- The driven bevel gear on a small wheel axle; one per robot vacuum, 100,000 a year.
- Datum: the crossing of axle and drive shaft, y along the axle.
- Mate: 15-tooth nylon bevel pinion at 90°, module 1, 20°, face 3.2. The axle turns 1.25 times as fast.
- Axle: knurled Ø3.5 seat from y = 5.48 to 9.7, with a Ø4.6 collar before it.
- Plastic case wall at y = 10 with a Ø3.15 axle bore; it may take thrust.
- Case floor 6.9 mm below the axle.
- 27 mN·m rated, 144 mN·m at stall; greased.

Twelve teeth give the step of 1.25. With module 1 the gear is 13 mm across and clears the case floor by 0.4 mm.

Stall is the hard case. The pitch radius at the middle of the face is 5 mm, so the teeth carry 144 ÷ 5 = 29 N. With a mean module of 0.83 mm and a form factor of 0.29 that is 29 ÷ (3.2 × 0.83 × 0.29) = 38 MPa. Acetal stands that for short times and suits the nylon mate.

The gear's front meets the collar, which sets the mesh. The teeth push it the other way, with some 6.5 N at stall, so a Ø6 hub reaches to y = 9.9. It rubs on the greased case wall, 0.1 mm away, and the press fit is spared that thrust.

The 3.42 mm bore grips the knurled seat. Teeth and bore are moulded in the same core, so they run true to each other. The gate is on the edge of the 1.1 mm disc behind the teeth.

The model, in FreeCAD:

```python
"""Axle crown. It is drawn along z, which is the brief's y."""

import FreeCAD as App
import Part
from FreeCAD import Vector
from math import acos, asin, atan, cos, degrees, hypot, pi, radians, sin, tan

DRAFT = 0.6
LEAD = 0.3  # lead-in of bores and spigots
KNURL_BITE = 0.08
WHEEL_HUB_D = 6
AXLE_SEAT_D = 3.5
CASE_W = 20
PRESSURE = 20
SHAFT_TEETH, AXLE_TEETH, BEVEL_MODULE, BEVEL_FACE, BEVEL_BACKLASH, BEVEL_DISC = 15, 12, 1, 3.2, 0.2, 1.1


def polar(r, angle, z):
    return Vector(r * cos(radians(angle)), r * sin(radians(angle)), z)


def lean(height, angle=DRAFT):
    return abs(height) * tan(radians(angle))


def turned(points):
    """A solid of revolution about z from (radius, height) corners."""
    corners = [Vector(r, 0, z) for r, z in points]
    profile = Part.Face(Part.makePolygon(corners + corners[:1]))
    return profile.revolve(Vector(0, 0, 0), Vector(0, 0, 1), 360)


def post(d, root, tip):
    """A drafted round post, d across at its tip."""
    return turned([(0, root), (d / 2 + lean(tip - root), root), (d / 2, tip), (0, tip)])


def bore(d, mouth, end, lead=LEAD):
    """A cored hole with a lead-in at its mouth."""
    way = 1 if end > mouth else -1
    return turned([(0, mouth), (d / 2 + lead, mouth), (d / 2, mouth + way * lead), (d / 2, end), (0, end)])


def rod(d, low, high):
    return turned([(0, low), (d / 2, low), (d / 2, high), (0, high)])


def spline(points):
    curve = Part.BSplineCurve()
    curve.interpolate(points)
    return curve


def toothed(teeth, flank, root_r, z):
    """A gear's outline at height z from the (radius, half angle) points of a flank; the first tooth lies along +x."""
    foot = flank[0][1]
    tip_r = flank[-1][0]
    curves = []
    for k in range(teeth):
        middle = 360 * k / teeth
        rising = [polar(r, middle - angle, z) for r, angle in flank]
        falling = [polar(r, middle + angle, z) for r, angle in reversed(flank)]
        root_start = polar(root_r, middle + foot, z)
        root_end = polar(root_r, middle + 360 / teeth - foot, z)
        curves += [
            Part.LineSegment(polar(root_r, middle - foot, z), rising[0]),
            spline(rising),
            Part.Arc(rising[-1], polar(tip_r, middle, z), falling[0]),
            spline(falling),
            Part.LineSegment(falling[-1], root_start),
            Part.Arc(root_start, polar(root_r, middle + 180 / teeth, z), root_end),
        ]
    return Part.Wire([curve.toShape() for curve in curves])


CONE_L = BEVEL_MODULE * hypot(SHAFT_TEETH, AXLE_TEETH) / 2


def bevel_cones(teeth, mate):
    """The angles of a bevel gear's root, pitch and tip cones."""
    return [atan(teeth / mate) + atan(depth * BEVEL_MODULE / CONE_L) for depth in (-1.25, 0, 1)]


def bevel_heights(teeth, mate):
    """From the cones' apex to the gear's front, and to the disc behind its teeth, which clears the mate's rim."""
    return (CONE_L - BEVEL_FACE) * cos(bevel_cones(teeth, mate)[0]), BEVEL_MODULE * (mate / 2 + 1)


def bevel(teeth, mate):
    """Straight bevel teeth with spherical involute flanks, on a disc. The cones' apex is the origin, and the gear lies along +z."""
    root, pitch, tip = bevel_cones(teeth, mate)
    base = asin(sin(pitch) * cos(radians(PRESSURE)))
    front, back = bevel_heights(teeth, mate)
    toe, rim_r = CONE_L - BEVEL_FACE, BEVEL_MODULE * (teeth + 1) / 2

    def roll(cone):
        return acos(min(cos(cone) / cos(base), 1)) / sin(base) - acos(min(tan(base) / tan(cone), 1))

    half = (pi - BEVEL_BACKLASH / BEVEL_MODULE) / (2 * teeth) + roll(pitch)
    start = max(root, base)
    flank = [(tan(cone), degrees(half - roll(cone))) for cone in (start + (tip - start) * k / 6 for k in range(7))]
    sections = [toothed(teeth, [(z * slope, angle) for slope, angle in flank], z * tan(root), z) for z in (front / 2, back)]
    gaps = rod(3 * rim_r, 0, back).cut(Part.makeLoft(sections, True, True))
    blank = turned([
        (0, front),
        (toe * sin(root) - 0.1, front),
        (toe * sin(tip + 0.05), toe * cos(tip + 0.05)),
        (rim_r, front / 2),
        (rim_r, back + BEVEL_DISC),
        (0, back + BEVEL_DISC),
    ])
    return blank.cut(gaps)


AXLE_CROWN_YS = bevel_heights(AXLE_TEETH, SHAFT_TEETH)[0], CASE_W / 2 - 0.1

front, hub_end = AXLE_CROWN_YS
gear = bevel(AXLE_TEETH, SHAFT_TEETH)
# its hub takes the tooth force to the wall of the case
gear = gear.fuse(post(WHEEL_HUB_D, bevel_heights(AXLE_TEETH, SHAFT_TEETH)[1], hub_end))
gear = gear.cut(bore(AXLE_SEAT_D - KNURL_BITE, front, hub_end))

result = gear
Part.show(result)
```
